Three of these gears share the load in the slow stage of a planetary gearbox, each rolling between a sun of 18 teeth and a fixed ring of 108, both of module 0.6 and 20° pressure angle, with its centre 18.9 mm from the sun's axis. Each turns at 232 rpm on an 8 mm hardened pin, on a bare needle cage 8 x 11 x 10 mm with graded needles, between carrier faces 13.2 mm apart with a hardened washer 8 x 14 x 1 mm on either side; gear, cage and washers go in sideways together, before the pin. At peak each mesh carries 580 N, in either direction and in oil, the flanks may have 0.01 to 0.02 mm of play, and 1,200 gears are needed a year.

Ring and sun leave (108 − 18)/2 = 45 teeth. A width of 12 mm keeps tooth bending near 580/(12 × 0.6 × 0.40) = 200 MPa, which reverses, so the gear is hobbed from 16MnCr5 and case-hardened.

A bare cage has no outer race, so the hardened bore is the raceway. It is ground to 10.995 mm, and the needle grade then sets the running play.

Each face has a recess 14.3 mm across and 0.5 mm deep. It holds half the washer's thickness, so that greased washers stay in place while the gear slides in sideways. The other half stands proud and leaves 0.1 mm of end play on each side: (13.2 − 12)/2 − 0.5.

The teeth are thinned by 0.012 mm. Their flanks are not ground; the gears are sorted by tooth thickness after hardening, which costs less.

The model, in FreeCAD:

```python
"""Output planet."""

import math
import FreeCAD as App
import Part
from FreeCAD import Vector

RACE_UNDER = 0.005  # off the raceway of a bare needle cage, whose needles are sold in grades from 0 to 0.007 under size
RECESS_PLAY = 0.3
PRESSURE_ANGLE = 20

module = 0.6
teeth = 45
width = 12
backlash = 0.012
bore = 11 - RACE_UNDER
washer = 14
recess = 0.5  # its washers lie in recesses of the planets


def planet_blank():
    tip, half = module * (teeth + 2), width / 2
    floor, room = half - recess, washer + RECESS_PLAY
    side = [(tip, half, 0.3), (room, half), (room, floor), (bore, floor, 0.3)]
    return [(d, -z, *broken) for d, z, *broken in side[::-1]] + side


def polar(radius, angle):
    return Vector(radius * math.cos(math.radians(angle)), radius * math.sin(math.radians(angle)), 0)


def section(corners):
    """The half section of a turned piece, from corners (diameter, z[, chamfer]), on the -x side, where the seam falls between two teeth."""
    places = [Vector(-c[0] / 2, 0, c[1]) for c in corners]
    points = []
    for k, (d, z, *broken) in enumerate(corners):
        here = places[k]
        if not broken:
            points.append(here)
            continue
        for other in (places[k - 1], places[(k + 1) % len(places)]):
            points.append(here + (other - here).normalize() * broken[0])
    return Part.Face(Part.makePolygon(points + points[:1]))


def flank(inner, outer, thinned):
    """Three points (radius, angle from the tooth's middle) of an involute, from inner to outer."""
    pitch, alpha = module * teeth / 2, math.radians(PRESSURE_ANGLE)
    base, half = pitch * math.cos(alpha), (math.pi * module / 2 - thinned) / (2 * pitch) + math.tan(alpha) - alpha
    first, last = (math.sqrt((r / base) ** 2 - 1) for r in (inner, outer))
    rolls = [first, (first + last) / 2, last]
    return [(base * math.hypot(1, t), math.degrees(half - t + math.atan(t))) for t in rolls]


def toothed(inner, outer, thinned=0):
    """A spur gear's outline between two radii, with a tooth on +x."""
    side, step = flank(inner, outer, thinned), 360 / teeth
    edges = []
    for middle in (k * step for k in range(teeth)):
        rise = [polar(r, middle - a) for r, a in side]
        fall = [polar(r, middle + a) for r, a in side[::-1]]
        following = polar(side[0][0], middle + step - side[0][1])
        edges += [
            Part.Arc(*rise).toShape(),
            Part.LineSegment(rise[-1], fall[0]).toShape(),
            Part.Arc(*fall).toShape(),
            Part.LineSegment(fall[-1], following).toShape(),
        ]
    return Part.Face(Part.Wire(edges))


pitch = module * teeth / 2
blank = section(planet_blank()).revolve(Vector(0, 0, 0), Vector(0, 0, 1), 360)
spur = toothed(pitch - 1.25 * module, pitch + 1.1 * module, backlash)
spur = spur.translated(Vector(0, 0, -20)).extrude(Vector(0, 0, 40))

result = blank.common(spur)
Part.show(result)
```
